The forearm of a picking robot is a flat beam with a circuit board and a servo on top, in a greenhouse where water drips on it. It needs a cover. Take x from the elbow's axis toward the hand, z from the underside of the upper arm's beam.

- The beam lies at z -49 to -35. Its plan is 41 mm in radius at the elbow, tapering to 30 mm half width at x 313.
- M3 threads in its flanks at x 71.4 and 236.3, z -42; one more in the back of the 56 mm elbow hub, z -18.
- Servo: x 245 to 291, 28.5 wide, top at z -3. Board plugs reach z -23.
- Stop pins sweep a 37.5 mm radius about the elbow, through the cover's top and down to z -12.
- The upper arm's shell, at z -3, sweeps over the forearm out to about x 200.
- The hand's hood swings past at z -52.
- 30 a year.

A seam above the board would let drips in, so the cover is one piece: a tapered cap with 2.5 mm walls that lowers over the beam. At 30 a year a mould wouldn't pay back. Printing in PA12 also gives the bosses and the raised part without extra work.

The top lies at z -5, 2 mm below the upper arm's shell. Only the servo needs more height, and it stands beyond the reach of the upper arm. There the top rises to z 0 and clears the servo by 0.5 mm inside.

The skirt ends at z -50. It hangs 1 mm below the beam, so water drips off its edge instead of running along the beam's underside, and still clears the hood by 2 mm. The 0.3 mm gap behind the skirt can draw some water up, but no higher than the beam's top edge, where the gap holds it.

A 78 mm hole lets the stop pins turn. Four small bosses close the 0.3 mm gap to the beam, so its screws don't bend the wall, and a 15 mm boss at the back reaches in to the elbow hub, 2.5 mm below the stop pins.

The model, in CadQuery:

```python
"""Fore cover. One piece, with no seam over the hand board."""

import math
import cadquery as cq

DOWN = (0, 0, -1)
RIGHT = (1, 0, 0)
SIDES = (-1, 1)
CLEAR = {2: 2.4, 2.5: 2.9, 3: 3.4, 4: 4.5, 5: 5.5, 6: 6.6, 8: 9}  # ISO 273 medium clearance holes
FORE_L = 280
JOINT_HUB_D = 56
COVER_WALL = 2.5
COVER_HOLE = 78
BARREL_R = 44
FORE_Z, FORE_TIP, FORE_TIP_W, FORE_BEAM_Z, BUMP_Z = (-50, -5), 36, 66, (-49, -35), 0  # the hood of the level hand swings under the cover's skirt
FORE_SCREWS, BARREL_SCREW_Z = (70, 235), -18
SERVO = (46.5, 28.5, 34)
SERVO_NOSE = 11.25


def block(xs, width, zs, r):
    """A box between limits, centred across y, its upright edges rounded by r."""
    return (
        cq.Workplane("XY", origin=(sum(xs) / 2, 0, zs[0]))
        .box(xs[1] - xs[0], width, zs[1] - zs[0], centered=(True, True, False))
        .edges("|Z")
        .fillet(r)
    )


def rod(d, spot, way, length):
    return cq.Workplane(cq.Plane(origin=spot, normal=way)).circle(d / 2).extrude(length)


def forearm(z, height, less):
    """The forearm from above: the elbow's barrel, tapering to a rounded tip."""
    r, tip = BARREL_R - less, FORE_TIP_W / 2 - less
    lean = math.asin((BARREL_R - FORE_TIP_W / 2) / (FORE_L + FORE_TIP))
    x, y = r * math.sin(lean), r * math.cos(lean)
    return (
        cq.Workplane("XY", origin=(0, 0, z))
        .moveTo(x, y)
        .lineTo(FORE_L + FORE_TIP - less, tip)
        .lineTo(FORE_L + FORE_TIP - less, -tip)
        .lineTo(x, -y)
        .threePointArc((-r, 0), (x, y))
        .close()
        .extrude(height)
        .edges("|Z and >X")
        .fillet(18 - less)
    )


def fore_screws():
    """Where the cover's screws cross the forearm's outline, and the way their heads face."""
    lean = math.asin((BARREL_R - FORE_TIP_W / 2) / (FORE_L + FORE_TIP))
    for s in SIDES:
        out = cq.Vector(math.sin(lean), s * math.cos(lean), 0)
        along = cq.Vector(math.cos(lean), -s * math.sin(lean), 0)
        for u in FORE_SCREWS:
            yield out * BARREL_R + along * u + cq.Vector(0, 0, sum(FORE_BEAM_Z) / 2), out


low, top = FORE_Z
bump = (FORE_L + SERVO_NOSE - SERVO[0] - 1, FORE_L + SERVO_NOSE + 1)

part = forearm(low, top - low, 0)
part = part.edges(">Z").fillet(2.5)
part = part.edges("<Z").chamfer(1.5)
part = part.union(block((bump[0] - 4, bump[1] + 4), SERVO[1] + 10, (top, BUMP_Z), 8))
part = part.edges(">Z").chamfer(3)
part = part.cut(forearm(low, top - low - COVER_WALL, COVER_WALL))
part = part.cut(block(bump, SERVO[1] + 2, (low, BUMP_Z - COVER_WALL), 4))
part = part.cut(rod(COVER_HOLE, (0, 0, top), DOWN, COVER_WALL))
part = part.union(rod(7, (1 - BARREL_R, 0, BARREL_SCREW_Z), RIGHT, BARREL_R - 1 - JOINT_HUB_D / 2))
part = part.cut(rod(CLEAR[3], (-BARREL_R, 0, BARREL_SCREW_Z), RIGHT, BARREL_R))
part = part.cut(rod(6.2, (-BARREL_R, 0, BARREL_SCREW_Z), RIGHT, 1))
for spot, way in fore_screws():
    part = part.union(rod(8, spot - way, way * -1, COVER_WALL - 0.7))
    part = part.cut(rod(CLEAR[3], spot, way * -1, 4))

result = part
```
